At the end of a robot's turn, a sliding block is pushed along a fixed round pin until it meets a rubber buffer. You design that pin. It sits in two cast lugs whose inner faces lie 114 mm to each side of the middle and which are 38 mm thick. One lug is bored 36 mm, the other 42 mm. The block slides on a plain bush of 40 mm bore, 50 mm long, and a ring buffer with a 38.5 mm bore sits against each lug. The push reaches 37 kN along the pin, 53 mm above its axis. Nothing may stand out beyond the lugs. It gets wet, and it must never work loose. Yearly need: 1,000.

The push runs along the pin, so the lug takes the force and the pin takes the tilt: 37 kN × 53 mm ≈ 2.0 kN m. If the pin carried all of that in bending, 40 mm would see about 320 MPa. That calls for 42CrMo4.

The pin goes in from the 42 mm lug, so its three seats grow towards that end: 36.06, 39.92 and 42.06 mm. The thin end passes the first lug, buffers and bush freely, and both ends only start to press, by 0.06 mm, when the pin is nearly home. A plain pin would have to be forced along its whole length.

The middle leaves the bush 0.08 mm of play before plating, and the buffers grip it. At 300 mm the pin ends 2 mm inside each lug. All seats are turned in one chucking, then zinc-plated.

The model, in CadQuery:

```python
"""Dog pin."""

import math
import cadquery as cq

LEAD = 0.5  # lead-in chamfer of bores, spigots and shaft ends

STOP_PIN_AT, STOP_PIN_D, OVERRUN = (322, 0), 44, 2  # every stop lies so many degrees past its axis's range
DOG_T = 50.8
DOG_BUSH, RING_BUFFER = (40, 44, 50), (38.5, 63, 30)  # bore, outside, length
DOG_TRAVEL = round((STOP_PIN_D + DOG_T) / 2 + STOP_PIN_AT[0] * math.sin(math.radians(OVERRUN)), 1)
DOG_LUG_FACE = DOG_TRAVEL + DOG_T / 2 + RING_BUFFER[2]
DOG_LUG_T = 38
DOG_LUG_BACK = DOG_LUG_FACE + DOG_LUG_T
DOG_LUG_BORES = (42, 36)  # near lug, far lug
SPIGOT = DOG_LUG_BACK - 2 - DOG_LUG_FACE

far_end = (
    cq.Workplane("XY", origin=(0, 0, 2 - DOG_LUG_BACK))
    .circle((DOG_LUG_BORES[1] + 0.06) / 2)
    .extrude(SPIGOT)
    .edges("<Z")
    .chamfer(LEAD)
)
middle = (
    cq.Workplane("XY", origin=(0, 0, -DOG_LUG_FACE))
    .circle((DOG_BUSH[0] - 0.08) / 2)
    .extrude(2 * DOG_LUG_FACE)
    .edges("<Z")
    .chamfer(LEAD)
)
near_end = (
    cq.Workplane("XY", origin=(0, 0, DOG_LUG_FACE))
    .circle((DOG_LUG_BORES[0] + 0.06) / 2)
    .extrude(SPIGOT)
    .edges("%CIRCLE")
    .chamfer(LEAD)
)

result = middle.union(far_end).union(near_end)
```
